When a test socket's lid is shut, this plate presses the chip onto its contacts, with up to 14.5 N. Datum: centre of the circuit board's top face, z up, lid shut, mm.

The plate slides in a lid pocket of 21.1 x 13.1, open below at z 11.7, with a half-round key of radius 0.75 at x -10.5. It must travel 1.1 upward. Four springs, 3.2 outside and 2.5 inside, push down on it at z 12.7, at x ±4.3 and ±7.8 on the centre line. Inside each, a spigot on the lid reaches down to z 15 and stops the plate's travel. The lid has windows at x ±6 to 9 with ledges at z 16.4, their edges at y ±4.8; the plate must hang from these and snap in from below.

The chip is 8 square, its back at z 10.2 to 10.4, in a recess 8.12 square whose rim is at z 11. With no chip, contact tips stand to z 9.65: a square ring 3.72 from centre, and one in the middle. They must not be touched.

Temperature -40 to 105 °C; 10,000 a year.

Only this plate touches the chip's back, so I use unfilled PEI, which has no glass to scratch it and holds its shape at 105 °C. It is injection moulded.

A 20.8 x 12.8 plate, 1 mm thick, slides in the pocket with 0.15 a side and is notched for the key. From it a pad 7.3 square enters the chip's recess.

The pad's face is at z 9.45 when the plate hangs free, below the tips of an empty socket. Its edge is therefore chamfered by 0.3, which brings the face to 3.35 from centre, inside the ring. The 1 mm vent in the middle takes the central tip.

The pad is cored from above to walls of 1.1. Spigots of 2.2 centre the springs. Four hooks, 2.6 wide with 0.5 barbs, hang on the lid's ledges. Windows through the plate beneath the barbs let the mould form them without slides. The gate sits in a shallow notch in the front edge, clear of the sliding faces.

The part in CadQuery (millimetres):

```python
"""Pressure plate."""

import cadquery as cq

DRAFT = 0.5
WALL = 1.1
LID_Z = 11.7
PLATE_X, PLATE_Y, PLATE_TOP, PLATE_KEY_R = 10.4, 6.4, 12.7, 0.75
PAD, PAD_Z, VENT_D, PRY_X, PRY_Y, PLATE_LABEL_X = 7.3, 9.45, 1, 2.6, -6, (5.8, 7.4)
HOOK_X, HOOK_Y = (6, 9), 4.65
HOOK_Z, HOOK_TOP, HOOK_T, BARB, PLATE_TRAVEL = 16.4, 17, 1.05, 0.5, 1.1
SPRING_L = 3.5
SPIGOT_D = 2.2
SPRING_X = (4.3, 7.8)
SPIGOT_L = (SPRING_L - PLATE_TRAVEL) / 2


def spans(size):
    """One size is a half width; two limits give a mirrored pair."""
    return [size, (-size[1], -size[0])] if isinstance(size, tuple) else [(-size, size)]


def block(x, y, z, angle=DRAFT, r=0):
    """A rectangular boss or pocket with corner radius r, symmetric in x, drafted so that it narrows from z[0] to z[1]."""
    y0, y1 = spans(y)[0]
    x0, x1 = spans(x)[0]
    centres = [((a + b) / 2, (y0 + y1) / 2) for a, b in spans(x)]
    plan = cq.Sketch().push(centres).rect(x1 - x0, y1 - y0).reset()
    if r:
        plan = plan.vertices().fillet(r).reset()
    return cq.Workplane("XY", origin=(0, 0, z[0])).placeSketch(plan).extrude(z[1] - z[0], taper=angle)


def rounds(places, d, z):
    """Upright pegs or holes from z[0] up to z[1]."""
    return cq.Workplane("XY", origin=(0, 0, z[0])).pushPoints(places).circle(d / 2).extrude(z[1] - z[0])


PAD_SPRINGS = [(way * x, 0) for way in (-1, 1) for x in SPRING_X]
HOOK_WINDOWS = [(HOOK_X, y, (LID_Z, HOOK_Z)) for y in spans((HOOK_Y, PLATE_Y + 1))]

pad = (
    cq.Workplane("XY", origin=(0, 0, PAD_Z))
    .rect(PAD, PAD)
    .extrude(LID_Z - PAD_Z)
    .edges("|Z")
    .fillet(0.4)
)
plate = block(PLATE_X, PLATE_Y, (LID_Z, PLATE_TOP), r=0.3).union(pad)
plate = plate.edges(
    cq.selectors.BoxSelector((-PAD / 2 - 0.1, -PAD / 2 - 0.1, LID_Z - 0.1), (PAD / 2 + 0.1, PAD / 2 + 0.1, LID_Z + 0.1))
).fillet(0.25)
plate = plate.faces("<Z").edges().chamfer(0.3)  # clears the tips in an empty socket
plate = (
    plate.cut(block(PAD / 2 - WALL, PAD / 2 - WALL, (PLATE_TOP, PAD_Z + WALL), r=0.5))  # coring
    .cut(rounds([(0, 0)], VENT_D, (PAD_Z, PLATE_TOP)))
    .cut(rounds([(-PLATE_X - 0.1, 0)], 2 * PLATE_KEY_R + 0.4, (LID_Z, PLATE_TOP)))
    .union(rounds(PAD_SPRINGS, SPIGOT_D, (PLATE_TOP, PLATE_TOP + SPIGOT_L)))
)
for y in spans((HOOK_Y - HOOK_T, HOOK_Y + BARB)):  # snap hooks: post, undercut and lead-in
    plate = plate.union(block((HOOK_X[0] + 0.2, HOOK_X[1] - 0.2), y, (LID_Z, HOOK_TOP)))
for way, window in zip((1, -1), HOOK_WINDOWS):
    plate = plate.cut(block(*window))
    for x0, x1 in spans(HOOK_X):
        lead_in = (
            cq.Workplane("YZ", origin=(x0, 0, 0))
            .polyline([(way * HOOK_Y, HOOK_TOP), (way * (HOOK_Y + BARB), HOOK_TOP), (way * (HOOK_Y + BARB), HOOK_Z + 0.1)])
            .close()
            .extrude(x1 - x0)
        )
        plate = plate.cut(lead_in)
plate = plate.cut(block(PRY_X, (-PLATE_Y - 1, PRY_Y), (PLATE_TOP, LID_Z)))
label = cq.Workplane("XY", origin=(sum(PLATE_LABEL_X) / 2, 0, LID_Z)).box(
    PLATE_LABEL_X[1] - PLATE_LABEL_X[0], PLATE_Y, 0.1, centered=(True, True, False)
)
plate = plate.cut(label)

result = plate
```
